A hose reel on a shore cart winds a 58 mm umbilical. This part is the flat web of each reel flange: it joins axle, core and rim. All radii are from the reel's axis.

- Axle: steel tube, 60 mm outside.
- Core: steel tube, 300 mm outside with a 3 mm wall, which butts against the web.
- Rim: a hoop of 32 mm steel tube, its centre line at radius 345.
- Both webs are to be alike. Through one of them, three hose and cable fittings of 24 mm, with room for their hoses, pass on a 140 mm circle, 120 degrees apart.
- Between them, three 20 mm drive bosses are welded on at 150 mm circle diameter.
- Torque from axle to core is up to 430 N m.
- Coils may lean outward with 100 N at any one point beside the rim.
- It stands outdoors, painted.
- 80 a year.

Nearly all the torque passes between axle and core; the rim merely keeps coils in. So the web is solid in the middle and spoked outside, laser cut from 5 mm S235 and welded to its neighbours.

The solid disc is 324 mm across, 12 mm beyond the core all round, which gives the core's weld a ledge. At the 60.2 mm bore, 430 N m makes 14.3 kN round the axle, or 15 MPa in the plate.

Three 50 mm holes on the 140 mm circle pass the fittings with 13 mm to spare around each, and leave flat metal between them for the drive bosses.

Six spokes run out to radius 329, where they meet the hoop's inner side. A leaning coil bends them most at the root, so they taper from about 49 mm wide there to 26 at the rim. The root sees 100 x 167 / 206 = 81 MPa.

CAD program (CadQuery, mm):

```python
"""Reel spider."""

import cadquery as cq

RIM_R = 345
RIM_D = 32
CORE_D = 300
SPIDER_T = 5
SPOKES = 6
SPOKE_W = 36
UNION_PCD = 140
REEL_BAR_D = 60


spoke = (
    cq.Workplane("XY")
    .polyline([(0, -SPOKE_W), (RIM_R, -SPOKE_W / 3), (RIM_R, SPOKE_W / 3), (0, SPOKE_W)])
    .close()
    .extrude(SPIDER_T / 2, both=True)
)

spider = cq.Workplane("XY").circle(CORE_D / 2 + 12).extrude(SPIDER_T / 2, both=True)
for k in range(SPOKES):
    spider = spider.union(spoke.rotate((0, 0, 0), (0, 0, 1), 360 * k / SPOKES))

spider = spider.intersect(
    cq.Workplane("XY").circle(RIM_R - RIM_D / 2).extrude(SPIDER_T, both=True)
)
spider = spider.cut(
    cq.Workplane("XY").circle(REEL_BAR_D / 2 + 0.1).extrude(SPIDER_T, both=True)
)
spider = spider.cut(
    cq.Workplane("XY")
    .polarArray(UNION_PCD / 2, 0, 360, 3)
    .circle(50 / 2)
    .extrude(SPIDER_T, both=True)
)

result = spider
```
